The top of a fume hood's fan box is also where the cleaned air leaves. Dimensions are from the centre of the box; x runs along it.

- The box is polypropylene with a rim of 738 × 391 mm. It takes six 3.5 mm screws, at x = 0 and ±330, y = ±191. In a warm room the plastic grows about 1 mm between the middle and an end screw.
- A 1.3 kg fan hangs from the lid by four M4 screws on a 58 mm circle, at 45° to the axes. Its wheel is 190 mm across.
- Two angles of 1.5 mm steel, 16 × 14 mm and 360 mm long, are spot-welded across the lid's underside, one on each side of the motor, with their upright legs at x = ±40. They keep the lid's natural frequencies above the fan's top speed.
- The fan's lead needs a tie point near y = −110.
- 220 m³/h leaves upward, and no finger may reach the wheel.
- A backup filter of 10 kg may be set on top. Its foot is 701 × 372 mm, and it should find its place by itself.
- Surrounding covers leave 770 × 410 mm.

One part has to be fan bracket, grille and filter seat. Bent 1.5 mm galvanised steel does all three, and a laser cuts the grille without a tool.

The lid is 400 mm wide, with 35 mm skirts along both sides that stiffen its long edges and overhang the box's rim. Between them the bare sheet is too limp for a running fan, so the lid must not be used without the two welded angles. The middle screws pass round 5 mm holes, the four end ones 8 × 5 mm slots. Round a 3.5 mm screw these give over 2 mm each way, so the box can grow without buckling the lid.

Air leaves through 96 slots of 100 × 6 mm, in two fields beside the fan. They open 0.057 m², so it leaves at about 1.1 m/s, and 6 mm is too narrow for a finger.

Both ends are bent up in lips 8.75 mm high that lean outward by 30°. A backup filter slides down between them, and the screw heads locate it sideways. Its foot stands close to the box's walls, not on the middle of the sheet. Two small slots take the cable tie.

The model, in CadQuery:

```python
"""Fan lid. Carries the fan, and is the outlet grille and finger guard. Slots let the plastic box grow; a backup cassette sits between the flared ends and the screws' heads."""

from math import cos, radians, sin, tan
import cadquery as cq

SIDES = (-1, 1)
STEEL = 1.5
M4_HOLE = 4.5
LEAD_IN = 30
TAB_H = 8
CASSETTE_W = 400
FOOT_W = 372
LID_L, LID_SKIRT, LID_SLOT, LID_SCREWS = 712, 35, (8, 5), [(x, s * 191) for x in (-330, 0, 330) for s in SIDES]
VENT_X, VENT_SLOT, VENT_PITCH, VENT_COUNT = 225, (100, 6), (14, 110), (16, 3)
FAN_PCD = 58
FAN_TIE_Y = -110


def tab(angle, width, height=TAB_H):
    """A lip bent up by angle at the -x end of a sheet under z = 0; the bend begins at x = 0."""
    corner = -2 * STEEL * tan(radians(angle / 2))
    tip = corner + (height + STEEL) * tan(radians(angle - 90))
    return (
        cq.Workplane("XZ", origin=(0, width / 2, 0))
        .polyline([
            (tip, height),
            (corner, -STEEL),
            (1, -STEEL),
            (1, 0),
            (corner / 2, 0),
            (tip + STEEL * sin(radians(angle)), height + STEEL * cos(radians(angle))),
        ])
        .close()
        .extrude(width)
        .edges(cq.selectors.NearestToPointSelector((corner, 0, -STEEL)))
        .fillet(2 * STEEL)
        .edges(cq.selectors.NearestToPointSelector((corner / 2, 0, 0)))
        .fillet(STEEL)
    )


def channel(width, height, radius):
    """A block under z = 0, as long as the lid's flat, with its upper long edges rounded."""
    return (
        cq.Workplane("XY")
        .box(LID_L - 2, width, height, centered=(True, True, False))
        .edges("|X and >Z")
        .fillet(radius)
        .translate((0, 0, -LID_SKIRT))
    )


lid = channel(CASSETTE_W, LID_SKIRT, 2 * STEEL).cut(
    channel(CASSETTE_W - 2 * STEEL, LID_SKIRT - STEEL, STEEL)
)

end = tab(90 - LEAD_IN, FOOT_W).translate((-LID_L / 2, 0, 0))
lid = lid.union(end).union(end.rotate((0, 0, 0), (0, 0, 1), 180))

for s in SIDES:
    lid = (
        lid.copyWorkplane(cq.Workplane("XY", origin=(s * VENT_X, 0, 0)))
        .rarray(*VENT_PITCH, *VENT_COUNT)
        .slot2D(*VENT_SLOT, 90)
        .cutBlind(-STEEL)
    )

lid = (
    lid.copyWorkplane(cq.Workplane("XY"))
    .polarArray(FAN_PCD / 2, 45, 360, 4)
    .circle(M4_HOLE / 2)
    .cutBlind(-STEEL)
    .pushPoints([(x, y) for x, y in LID_SCREWS if x])
    .slot2D(*LID_SLOT)
    .cutBlind(-STEEL)
    .pushPoints([(x, y) for x, y in LID_SCREWS if not x])
    .circle(LID_SLOT[1] / 2)
    .cutBlind(-STEEL)
    # Two slots, and between them a bridge for a cable tie.
    .pushPoints([(s * 4, FAN_TIE_Y) for s in SIDES])
    .slot2D(8, 3, 90)
    .cutBlind(-STEEL)
)

result = lid
```
